- Window of the right headlamp on a patrol robot, wrapped round the nose's corner. The LEDs behind it should not show as single points.
- Datum: floor under the middle of the drive axle; x to the robot's right, f forward, z up, mm.
- It lies behind the body shell. The shell's inner face at z 338: nose at f 418, leaning back 0.355 per mm of height; flank at x 280, leaning in 0.135; corner R92.
- Opening in the shell: from z = 516 − f/2 up to 568 − f/2. Behind f 344 its lower edge is at 536 − f/2. It ends at f 250.
- An air grille adjoins; their common edge runs from x 144 at z 317 to x 170 at z 362.
- Lamp board: 100 × 20, nine white LEDs, centred at x 188, f 380, z 338, facing forward.
- Wiped daily with alcohol-free disinfectant.
- 120 a year.

The lens must let light through, follow a round corner and break up nine points of light. Opal, light-diffusing acrylic sheet, 3 mm thick, does this without a mould: the laser cuts it flat, and it is then formed hot to the shell's inside.

I let it run at least 5 mm past the opening above and below, and 20 mm past its rear end, which gives a hidden border for sealant. Toward the grille it stops at the common edge.

The sheet itself scatters the light. Nine LEDs on a 100 mm board stand at most 100 / 8 = 12.5 mm apart. The board lies about 35 mm behind the lens, and 20 mm at its outer end. That is more than the LEDs' spacing everywhere, so their light overlaps on the opal sheet and they blend into one band. Opal sheet costs some light; I ask for a grade that passes at least half.

Clear sheet with a grid of engraved grooves would not hide the LEDs. Grooves 0.6 mm wide, 5 mm apart one way and 8 mm the other, cover under a fifth of the face; between them the sheet is clear, and each LED shows through it as a point. They would also hold dirt, where the smooth face wipes clean.

The model, in build123d:

```python
"""Right lamp lens. The origin is the brief's datum, but x runs to the robot's left and y to the rear, so the lens lies at -x and -y."""

import math
from functools import cache
from build123d import *

FAR = 700
WALL = 3
GLUE = 0.1
BODY_SIDE = (306, 165, 0.135)
BODY_FRONT = (484, 160, 0.355)
BODY_REAR = (250, 600, 0.35)
NOSE_R, REAR_R = 95, 40
SHOULDER_Z = 676
BUMPER_TOP = 158
SLOPE = 0.5
LAMP_TOP = 568
GRILLE_LOW = 531
LAMP_LOW = 516
LAMP_END = -250
GRILLE_TOP_X = 170
GRILLE_LOW_X = 144


def reach(wall, z, inset=0):
    """How far a leaning wall stands from the middle at a height, or a wall parallel to it further in."""
    at, level, lean = wall
    return at - lean * (z - level) - inset * math.hypot(1, lean)


def sloped(level, y):
    """The (y, z) point of a plane that rises toward the rear by SLOPE, as the lamp band does."""
    return y, level + SLOPE * y


def front_z(level, inset=0):
    """The height at which such a plane meets the nose."""
    return (level - SLOPE * reach(BODY_FRONT, 0, inset)) / (1 - SLOPE * BODY_FRONT[2])


def prism(plane, points, start=-FAR, end=FAR, radius=0):
    """A polygon on a plane, drawn out along the plane's normal."""
    with BuildPart() as solid:
        with BuildSketch(plane.offset(start)) as outline:
            Polygon(*points, align=None)
            if radius:
                fillet(outline.vertices(), radius)
        extrude(amount=end - start, dir=plane.z_dir)
    return solid.part


def block(x, y, z):
    """A box from three (low, high) pairs."""
    x, y, z = sorted(x), sorted(y), sorted(z)
    return Solid.make_box(x[1] - x[0], y[1] - y[0], z[1] - z[0], Plane((x[0], y[0], z[0])))


def between(low, high):
    return prism(Plane.YZ, [sloped(low, -FAR), sloped(low, FAR), sloped(high, FAR), sloped(high, -FAR)])


@cache
def tub(low, high, side, front, rear, front_r, rear_r, inset=0):
    """A solid between four leaning walls, with round corners."""
    with BuildPart() as solid:
        add(prism(Plane.YZ, [(-reach(front, low, inset), low), (reach(rear, low, inset), low), (reach(rear, high, inset), high), (-reach(front, high, inset), high)]))
        add(prism(Plane.XZ, [(-reach(side, low, inset), low), (reach(side, low, inset), low), (reach(side, high, inset), high), (-reach(side, high, inset), high)]), mode=Mode.INTERSECT)
        for radius, end in ((front_r, slice(0, 2)), (rear_r, slice(-2, None))):
            if radius:
                corners = solid.edges().filter_by(lambda e: e.bounding_box().size.Z > (high - low) / 2).sort_by(Axis.Y)
                fillet(corners[end], radius - inset)
    return solid.part


def hull(inset=0, low=40, high=740):
    return tub(low, high, BODY_SIDE, BODY_FRONT, BODY_REAR, NOSE_R, REAR_R, inset)


def walls(solid):
    return [f for f in solid.faces() if abs(f.normal_at().Z) < 0.99]


def draped(faces, openings, thickness):
    """Sheet that lies behind the faces, with its openings cut square to the sheet."""
    pieces = [part for face in faces for part in Compound([face]).cut(*openings).faces()]
    return Solid.thicken(Shell(pieces), -thickness)


def grille_edge(z):
    """Where grille and lamp meet, at a height."""
    low, top = front_z(GRILLE_LOW), front_z(LAMP_TOP)
    return GRILLE_LOW_X + (GRILLE_TOP_X - GRILLE_LOW_X) * (z - low) / (top - low)


def lens_blank(side):
    """Opal, light-diffusing sheet behind the lamp window, from the grille round the corner."""
    edge = [(side * grille_edge(z), z) for z in (BUMPER_TOP, SHOULDER_Z)]
    band = between(LAMP_LOW - 7, LAMP_TOP + 7) & prism(Plane.XZ, [*edge, (side * FAR, SHOULDER_Z), (side * FAR, BUMPER_TOP)]) & block((-FAR, FAR), (-FAR, LAMP_END + 20), (0, FAR))
    return draped(walls(hull(WALL + GLUE)), [block((-FAR, FAR), (-FAR, FAR), (0, 2 * FAR)).cut(band)], WALL)


side = -1

with BuildPart() as lens:
    add(lens_blank(side))

result = lens.part
```
